The fork carries a belt axis's idler and is drawn outward to tension the belt. Datum: the idler's axis at the belt's middle, with the belt slack; minus is outward.

The idler turns on a 4 mm pin, is 16.2 high over its collars and 27 across its flanges; the belt's back runs at radius 13.2. An M6 screw comes in along the centre line, its tip at -17.7. Two fixed 4 mm guide pins, at ±17.5 and 6.2 below the centre, end at -15.8. The end cap's face, at -27.3, must stop the fork after 3.5 mm of travel.

The frame leaves ±24.5 up to 1.2 above the centre, ±19.5 up to 7.7, then a slot 26 wide up to 13. Its two ledges, from ±21 outward, lie 11.45 below the centre and carry the fork until the guide pins take it. The slide passes 11.6 below and comes as near as +5 ahead. The belt pulls with up to 250 N. We need 6,000 a year.

Seen from the side the fork is a plain C, so it is sawn from a 6063-T6 extrusion, 47.6 mm long across the frame. Above the guide pins its flanks are milled to 25.4 mm, to pass the 26 mm slot.

The arms stand 16.4 mm apart and leave 0.1 mm at each collar. An extrusion's usual ±0.2 mm could use up all of that, so the gap must be ordered as 16.4 +0.4/0 mm; the idler then floats by 0.6 mm at most, which its flanges allow. The outside must stay at 22.4 ±0.2 mm, so that a wider gap thins the arms and doesn't lower the underside: that lies 11.3 below the centre at most, 0.15 mm clear of the ledges. The arms are 3 mm thick as drawn and 2.7 mm at the least: 125 N on a 4 mm pin is then 125 / (4 × 2.7) = 12 MPa. Both are reamed in line to 3.98 mm, so the pin presses in.

The back wall runs from -23.8 to -14.5. It clears the flanges by 1 mm and meets the cap after 3.5 mm. Its M6 thread has about 5.6 mm engaged at the slack end, past the chamfer. At the tight end the screw's tip stands out 0.3 mm and is still about 1 mm from the belt.

The guide holes are 4.04 mm and 12 mm deep. They run on into the gap, so the pins never bottom.

The part in CadQuery (millimetres):

```python
"""Idler fork. Its wings slide on the end cap's two pins, which keep the idler square. The tension screw draws it outward; it meets the cap before the screw's tip can touch the belt."""

import cadquery as cq

wall_y = 24.5
slot_w = 26
belt_pitch = 3
span_teeth = 205
belt_z = 45.8
drive_x = 639.3
idler_x = drive_x - span_teeth * belt_pitch
cap_boss_x, take_up, guide_y, guide_z, guide_l, guide_seat = -3, 3.5, 17.5, 39.6, 16, 4.5
guide_bore = guide_l - guide_seat + 0.5  # runs on through the root of the fork's lower arm, so that the pins are free over the whole take-up
fork_gap, fork_arm, fork_wall, fork_tip, fork_w, wing_y, wing_top = 16.4, 3, 9.3, 4.5, slot_w - 0.6, wall_y - 0.7, 44.6
fork_back, fork_out = idler_x - cap_boss_x - take_up, fork_gap / 2 + fork_arm
guides = [(y, guide_z) for y in (-guide_y, guide_y)]
idler_pin_d = 4

fork_section = [
    (-fork_back, -fork_out),
    (fork_tip, -fork_out),
    (fork_tip, -fork_gap / 2),
    (fork_wall - fork_back, -fork_gap / 2),
    (fork_wall - fork_back, fork_gap / 2),
    (fork_tip, fork_gap / 2),
    (fork_tip, fork_out),
    (-fork_back, fork_out),
]

fork = (
    cq.Workplane("XZ")
    .polyline(fork_section).close()
    .extrude(wing_y, both=True)
    .edges("|Y").fillet(0.8)
)

above_wings = (
    cq.Workplane("YZ")
    .pushPoints([(s * (fork_w / 2 + wing_y) / 2, (wing_top - belt_z + fork_out) / 2) for s in (-1, 1)])
    .rect(wing_y - fork_w / 2, fork_out - (wing_top - belt_z))
    .extrude(fork_back + fork_tip, both=True)
)
fork = fork.cut(above_wings)

# idler pin
pin_d = idler_pin_d - 0.02
fork = (
    fork.faces(">Z").workplane(origin=(0, 0, 0))
    .cskHole(pin_d, pin_d + 2 * 0.3, 90)
)

# tension screw, M6, and guide pins
fork = (
    fork.faces("<X").workplane(origin=(0, 0, 0))
    .cskHole(6, 6 + 2 * 0.5, 90, depth=fork_wall)
    .faces("<X").workplane(origin=(0, 0, 0))
    .pushPoints([(y, z - belt_z) for y, z in guides])
    .cskHole(4.04, 4.04 + 2 * 0.6, 90, depth=guide_bore)
)

result = fork
```
